A pipette's thin piston needs a head that guides it and takes the push of the plunger rod and the return spring. Datum: the piston's upper end; heights in mm.

- Piston: polished stainless, Ø2.5, with a groove 0.25 deep between −4.3 and −2. The joint is permanent; seal drag is about 0.6 N.
- Rod: Ø5, chamfered, flat end Ø3.8 at +2.5. It pushes down with up to 8.3 N and must lift away freely when the lower section is removed.
- Return spring: Ø7.4 inside, Ø9 outside, seated at 0, pushing up with 2.9 to 7.7 N.
- Guide bore in acetal: Ø14.53 at rest, Ø14.76 after 13.45 of downward travel.
- Steam at 121 °C for 20 minutes, repeatedly.
- 30,000 a year.

PVDF bears the steam and slides on acetal. It is injection moulded round the finished piston: the plastic fills the groove, so the joint needs neither glue nor a press fit on a polished surface. The grip is 7 mm long.

The outside of that grip is also the spring's spigot, Ø7.1 at the seat and Ø6.5 at its end, which leaves the spring 0.15 mm a side at the seat.

A Ø14.3 flange, 2.5 mm thick, runs in the bore with 0.11 mm a side at rest and 0.23 mm at the bottom. It passes side load from the thumb to the bore instead of the seal. Both its edges are bevelled.

On top, a socket 3 mm high takes the rod's end loosely at Ø5.4, and flares over its upper half so that the rod finds it again after cleaning. The rod bears on 11 mm², under 1 MPa.

The part in FreeCAD (millimetres):

```python
"""Piston head."""

import math

import FreeCAD as App
import Part
from FreeCAD import Vector

piston_z = 108.5
head_z = 161.5
rod_d = 5
head_d = 14.3
head_t = 2.5
head_grip = 7
socket_h = 3
guide_d = 7.1
piston_d = 2.5
lead_in = (0.3, 0.8)
piston_l = head_z - piston_z
piston_outline = [(piston_d / 2 - inset, z) for inset, z in [(lead_in[0], 0), (0, lead_in[1]), (0, piston_l - 4.3), (0.25, piston_l - 4), (0.25, piston_l - 2.3), (0, piston_l - 2),
                                                             (0, piston_l - lead_in[1]), (lead_in[0], piston_l)]]


def profile(*points):
    """Half section of a round piece, from corners (radius, height) or (radius, height, fillet)."""
    corners = [Vector(point[0], 0, point[1]) for point in points]
    corners.append(corners[0])
    edges = []
    pen = corners[0]
    for i in range(1, len(corners)):
        corner = corners[i]
        if i < len(points) and len(points[i]) > 2:
            radius = points[i][2]
            back = (corners[i - 1] - corner).normalize()
            ahead = (corners[i + 1] - corner).normalize()
            half = back.getAngle(ahead) / 2
            reach = radius / math.tan(half)
            start = corner + back * reach
            middle = corner + (back + ahead).normalize() * (radius / math.sin(half) - radius)
            end = corner + ahead * reach
            edges.append(Part.makeLine(pen, start))
            edges.append(Part.Arc(start, middle, end).toShape())
            pen = end
        else:
            edges.append(Part.makeLine(pen, corner))
            pen = corner
    return Part.Face(Part.Wire(edges))


socket, r, top = rod_d / 2 + 0.2, head_d / 2, head_t + socket_h
head = profile((0, -head_grip), (guide_d / 2 - 0.3, -head_grip), (guide_d / 2, 0, 0.2), (r - 0.4, 0), (r, 0.6), (r, head_t - 0.4), (r - 0.3, head_t),
               (socket + 2.2, head_t, 0.6), (socket + 2.1, top), (socket + 0.9, top), (socket, head_t + 1.5), (socket, head_t, 0.5),
               (0, head_t)).revolve(Vector(0, 0, 0), Vector(0, 0, 1), 360)
piston = profile((0, -piston_l), *[(r, z - piston_l) for r, z in piston_outline], (0, 0)).revolve(Vector(0, 0, 0), Vector(0, 0, 1), 360)

result = head.cut(piston)
Part.show(result)
```
